- Two of these discs on one axle form a bottom wheel of a rubber-tracked carrier. They run on the track's inner face, outside its guide horns.
- Distances from the wheel's middle plane: horns reach 42 mm, the flat running face 100 mm.
- The axle is 30 mm in diameter. The disc is clamped between a bearing's inner ring, whose face is at 34 mm, and a cap 36 mm in diameter, whose face is at 90 mm.
- A lip seal for a 40 mm shaft sits in the bearing housing, between 34.5 and 41.5 mm. The housing ends at 42 mm.
- The axle is 85 mm above the running face; the next axle is 245 mm away. Beside the swinging bogie it comes as near as 178 mm, and carries wheels 135 mm in diameter.
- Load: 1 kN as a rule, 22 kN when one disc meets a stone.
- Mud, grit and water.
- 2,160 a year.

At 2,160 a year a dished shape is worth a pattern, and ductile iron stands the blows of stones. So the disc is sand cast, and only tread, hub ends, neck and bore are turned.

The rim is 170 mm in diameter and 46 mm wide. It starts 44 mm from the middle plane, 2 mm clear of the horns. The 8 mm web stands 5 mm from the middle of the rim, so the load runs almost straight into the hub. Five ribs, 6 mm thick, stiffen the web on the outside. Walls have 2 degrees of draft and rounded roots, so that the pattern draws.

The hub is 56 mm long and fills the space between bearing and cap. Its inner 10 mm is turned down to 40 mm as the seal's running face, which saves a separate ring. Plain turned iron would be too soft for mud and grit: it has some 200 HB, where the seal needs at least 55 HRC, or about 560 HB, if its lip isn't to wear a groove. So the iron is EN-GJS-600-3 with at least 80% pearlite, which takes the hardening and still stretches 3% before it breaks. The neck is induction hardened to at least 55 HRC, 1 to 1.5 mm deep in its 5 mm wall, and then plunge-ground to size over the 8 mm inside the housing; the other 2 mm give the grinding wheel room. The bore is finished last, because the heat can warp so thin a wall. Chamfers of 0.8 mm lead it into the seal and onto the axle.

CAD program (CadQuery, mm):

```python
"""Road wheel. z = 0 is the rim's inner face, 44 mm from the wheel's middle plane; z points outward."""

import math
import cadquery as cq

LEAD_IN = 0.8
NJ206_BORE = 30
WHEEL_D, NECK_D = 170, 40
DISC_Y, RIM_WIDTH, RIM_WALL, RIM_EDGE, WEB_Z, WEB_T, HUB_D = 44, 46, 7, 1.5, 14, 8, 50
RIBS, RIB_T, RIB_TOP, DRAFT, CAST_FILLET = 5, 6, 36, 2, 4
BEARING_OUT = 34
NECK_END = 0
HUB_FACE = BEARING_OUT - DISC_Y


def turned(points):
    """The solid turned about z from the half section through (radius, z) points."""
    return cq.Workplane("XZ").polyline(points).close().revolve(360, (0, 0, 0), (0, 1, 0))


def cast_hollows():
    """What the sand leaves free in a disc: a dish on each side of the web, and the pockets between the ribs."""
    slope, rim, hub, out = math.tan(math.radians(DRAFT)), WHEEL_D / 2 - RIM_WALL, HUB_D / 2, 15
    depth = RIB_TOP - WEB_Z - WEB_T
    section = (
        cq.Sketch()
        .circle(rim)
        .circle(hub, mode="s")
        .parray((hub + rim) / 2, 0, 360, RIBS)
        .rect(rim - hub + 4, RIB_T, mode="s")
        .reset()
        .vertices()
        .fillet(CAST_FILLET + 1)
        .reset()
    )
    pockets = (
        cq.Workplane(cq.Plane((0, 0, RIB_TOP), (1, 0, 0), (0, 0, -1)))
        .placeSketch(section)
        .extrude(depth, taper=DRAFT)
        .faces("<Z")
        .edges()
        .fillet(CAST_FILLET)
    )
    lean = (RIM_WIDTH + out - RIB_TOP) * slope
    outer = turned([(hub, RIB_TOP), (rim, RIB_TOP), (rim + lean, RIM_WIDTH + out), (hub - lean, RIM_WIDTH + out)])
    lean = (WEB_Z + out) * slope
    inner = (
        turned([(hub + 1, WEB_Z), (rim, WEB_Z), (rim + lean, -out), (hub + 1 - lean, -out)])
        .faces(">Z")
        .edges()
        .fillet(CAST_FILLET)
    )
    return outer.union(pockets).union(inner)


def disc_machining():
    """The bore, and the neck that the seal runs on: it is induction hardened to at least 55 HRC, and ground."""
    bore, neck, face, c = NJ206_BORE / 2, NECK_D / 2, HUB_FACE, LEAD_IN
    return [(0, face - 1), (HUB_D / 2 + 3, face - 1), (HUB_D / 2 + 3, NECK_END), (neck, NECK_END), (neck, face + c), (neck - c, face),
            (bore + c, face), (bore, face + c), (bore, RIM_WIDTH), (0, RIM_WIDTH)]


r, edge = WHEEL_D / 2, RIM_EDGE
result = (
    turned([(0, HUB_FACE), (HUB_D / 2 + 5, HUB_FACE), (HUB_D / 2 + 5, 0), (r - edge, 0), (r, edge), (r, RIM_WIDTH - edge), (r - edge, RIM_WIDTH), (0, RIM_WIDTH)])
    .cut(cast_hollows())
    .cut(turned(disc_machining()))
)
```
